To grip an upright tube of 25.4 mm diameter, a hook already holds its far half, and this part presses on the near side. With the tube's axis as origin, the hook offers a flat face at y = 8 mm, from x = 15 to 35 mm, facing +y. An M6 x 25 button head screw, its head 10.5 mm across, passes through at x = 20 mm and pulls toward the hook with 2.5 kN. Its tip should reach about 12 mm into the hook. Backed off by four turns of 1 mm, the part must be free to swing about the screw, clear of the tube. Other clamps on the tube leave 18 mm of height. It is tightened by hand at each indoor show; 1,000 are made yearly.

The part works as a lever. A heel at x = 31 to 35 mm rests on the hook, the screw pulls at 20 mm, and the tube takes 2.5 x 13 / 33 = 1 kN. Between heel and tube the underside stays clear of the hook, so the force goes where it should.

The seat has a 12.8 mm radius and covers 80 degrees. Its lower edge is at y = 8.95 mm, so a lift of 4 mm brings it over the tube's crown at 12.7 mm, and the jaw can swing away.

I mill it from 6061-T6 square bar, 14 mm thick, which leaves a flat wider than the screw's head. The top is at y = 20.9 mm, which puts the screw's tip 12.1 mm into the hook. Beside the 6.5 mm hole the section is 7.5 mm wide and 12.4 mm deep; 1 kN at 20 mm gives about 100 MPa there.

The part in CadQuery (millimetres):

```python
"""Jaw."""

import math

import cadquery as cq

INCH = 25.4
CHORD_D = INCH
CHORD_R = CHORD_D / 2
SCREW_HOLE = 6.5  # clears the M6 screw
SEAT_PLAY = 0.1  # on the radius of 1 in drawn tube
SEAT_R = CHORD_R + SEAT_PLAY
HOOK_R = 21
LEDGE_Y = 8
JAW_T, JAW_FROM, JAW_WRAP = 14, 45, 80  # its thickness, and the angles of its seat
HEEL_FROM, HEEL_TO, HEEL_H = 31, 35, 6
JAW_TOP = HOOK_R - SEAT_PLAY
CLAMP_AT = 20


def clamp_axis(y):
    """The clamp screw's axis in hook and jaw, facing the screw's head."""
    return cq.Plane(origin=(CLAMP_AT, y, 0), xDir=(1, 0, 0), normal=(0, 1, 0))


def seat_point(radius, angle):
    """A point about the seat's centre."""
    a = math.radians(angle)
    return (radius * math.cos(a), radius * math.sin(a) - SEAT_PLAY)


def jaw_outline():
    """In the axes of its hook."""
    end = JAW_FROM + JAW_WRAP
    tip_r = (HOOK_R - SEAT_R) / 2
    tip_x, tip_y = seat_point((HOOK_R + SEAT_R) / 2, end)
    a = math.radians(end + 90)
    tip = (tip_x + tip_r * math.cos(a), tip_y + tip_r * math.sin(a))
    return (
        cq.Workplane("XY")
        .moveTo(*seat_point(SEAT_R, JAW_FROM))
        .lineTo(HEEL_FROM, LEDGE_Y)
        .lineTo(HEEL_TO, LEDGE_Y)
        .lineTo(HEEL_TO, LEDGE_Y + HEEL_H)
        .lineTo(CLAMP_AT + SCREW_HOLE, JAW_TOP)
        .lineTo(0, JAW_TOP)
        .threePointArc(seat_point(HOOK_R, (90 + end) / 2), seat_point(HOOK_R, end))
        .threePointArc(tip, seat_point(SEAT_R, end))
        .threePointArc(
            seat_point(SEAT_R, JAW_FROM + JAW_WRAP / 2), seat_point(SEAT_R, JAW_FROM)
        )
        .close()
    )


screw_hole = cq.Workplane(clamp_axis(JAW_TOP)).circle(SCREW_HOLE / 2).extrude(-JAW_TOP)

result = jaw_outline().extrude(JAW_T / 2, both=True).cut(screw_hole)
```
